When this folding garden table is opened, the left outer leg swings up beside the top's rail and supports it on a steel pin, 227 mm above the leg's pivot. The pin screws into an M6 insert, 10 mm across and 12 mm long with outer thread on its inner 10.5 mm, in the leg's outside face and brings 208 N, 11.5 mm out from that face and 20 degrees off the leg's length; an 8 mm pivot sleeve reaches 11.4 mm into the leg from inside, and a 30 × 16 mm stretcher with 3 mm corner radii joins the inside face 145 mm below the pivot, with a 5 mm screw whose flat head has an 8 mm, 90 degree cone. The leg stands at 48.7 degrees with its pivot 193 mm above the floor, a batten lies 17.5 mm above the pin's axis, and 19 mm is free for its thickness and 2 mm bolt heads; 20,000 a year.

The head needs the most thought. The insert wants wood beyond it, but a square end reaching 15 mm past the pin would rise 22.8 mm and strike the batten at 17.5 mm. I round the end to a 20 mm radius, which keeps the 15 mm and rises only 16.2 mm.

Acacia 35 × 15 mm fits the space with the bolt heads on. The insert's pilot is 8.5 mm in diameter and 12.5 mm deep, so 2.5 mm of wood closes it on the inside. The insert's thread presses on the wood with about 23 MPa, two thirds of what I allow.

The pivot bore is 8.2 mm, a seat for the sleeve. A 5 mm deep mortise takes the stretcher's end, and an 8.5 mm countersink clears its screw's cone. The foot is cut to stand flat. The leg is sawn from moulded strip and routed on both faces.

The part in CadQuery (millimetres):

```python
"""Outer leg left."""

import cadquery as cq
from math import acos, atan2, cos, degrees, hypot, radians, sin, tan

SLAT_T = 10
EASE = 2  # radius on the leg's edges
HINGE_AT, HINGE_DEPTH = 147, 33
SEAT_AT, SEAT_DEPTH = -143, 29.5  # the pin's place when the table is open
SLOT_SLANT = 25
OPEN_HEIGHT = 403
LEG_W, LEG_T = 35, 15
INNER_ARM, OUTER_ARM = 218, 227  # pivot to hinge, pivot to pin
OUTER_HEAD = (15, 20)  # wood beyond the pin, enough that driving the insert doesn't split it, and the radius of the rounded end
TIP_CUT = 1.5
STRETCHER_AT, STRETCHER_W, STRETCHER_T, STRETCHER_EASE = 145, 30, 16, 3
MORTISE_DEPTH, MORTISE_PLAY = 5, 0.2  # the stretcher's whole end is glued in, which seals it against rain
SLEEVE_SEAT = 8.2
INSERT_PILOT, INSERT_DEPTH = 8.5, 12.5  # for hardwood
STRETCHER_CLEAR = 5.5
STRETCHER_SEAT = 8.5


def in_slot(back):
    """Place and depth of the pin, so far back from its seat along the slot."""
    return SEAT_AT + back * sin(radians(SLOT_SLANT)), SEAT_DEPTH + back * cos(radians(SLOT_SLANT))


def leg_angles(back):
    """Angles of the inner and the outer legs to the top: the triangle of hinge, pivot and pin."""
    at, depth = in_slot(back)
    span, dip = hypot(HINGE_AT - at, depth - HINGE_DEPTH), degrees(atan2(depth - HINGE_DEPTH, HINGE_AT - at))
    corner = lambda near, far: degrees(acos((near**2 + span**2 - far**2) / (2 * near * span)))
    return corner(INNER_ARM, OUTER_ARM) + dip, corner(OUTER_ARM, INNER_ARM) - dip


INNER_OPEN, OUTER_OPEN = leg_angles(0)
PIVOT_HEIGHT = OPEN_HEIGHT - SLAT_T - HINGE_DEPTH - INNER_ARM * sin(radians(INNER_OPEN))


def foot(angle):
    """Pivot to the heel and to the tip of a leg that stands at this angle."""
    middle, half = PIVOT_HEIGHT / sin(radians(angle)), LEG_W / 2 / tan(radians(angle))
    return middle - half, middle + half


def leg(arm, head, angle, hand):
    """Pivot at the origin, foot toward +x with its tip at hand * y, inside face on z = 0."""
    (heel, tip), (beyond, crown_r), side = foot(angle), head, LEG_W / 2
    shoulder = -arm - beyond + crown_r - (crown_r**2 - side**2) ** 0.5
    blunt = (
        cq.Workplane("YZ", origin=(tip - TIP_CUT, 0, 0))
        .rect(2 * LEG_W, 4 * LEG_T)
        .extrude(LEG_W)
    )
    mortise = (
        cq.Workplane("XY")
        .box(STRETCHER_W + MORTISE_PLAY, STRETCHER_T + MORTISE_PLAY, MORTISE_DEPTH, centered=(True, True, False))
        .edges("|Z")
        .fillet(STRETCHER_EASE + MORTISE_PLAY / 2)
        .translate((STRETCHER_AT, 0, 0))
    )
    return (
        cq.Workplane("XY")
        .moveTo(shoulder, -hand * side)
        .lineTo(heel, -hand * side)
        .lineTo(tip, hand * side)
        .lineTo(shoulder, hand * side)
        .threePointArc((-arm - beyond, 0), (shoulder, -hand * side))
        .close()
        .extrude(LEG_T)
        .faces("|Z")
        .edges()
        .fillet(EASE)
        .cut(blunt)
        .cut(mortise)
        .faces(">Z")
        .workplane(origin=(0, 0, 0))
        .pushPoints([(STRETCHER_AT, 0)])
        .cskHole(STRETCHER_CLEAR, STRETCHER_SEAT, 90)
    )


hand = 1

blank = leg(OUTER_ARM, OUTER_HEAD, OUTER_OPEN, hand)
result = (
    blank.faces(">Z")
    .workplane(origin=(0, 0, 0))
    .hole(SLEEVE_SEAT)
    .faces(">Z")
    .workplane(origin=(0, 0, 0))
    .pushPoints([(-OUTER_ARM, 0)])
    .hole(INSERT_PILOT, INSERT_DEPTH)
)
```
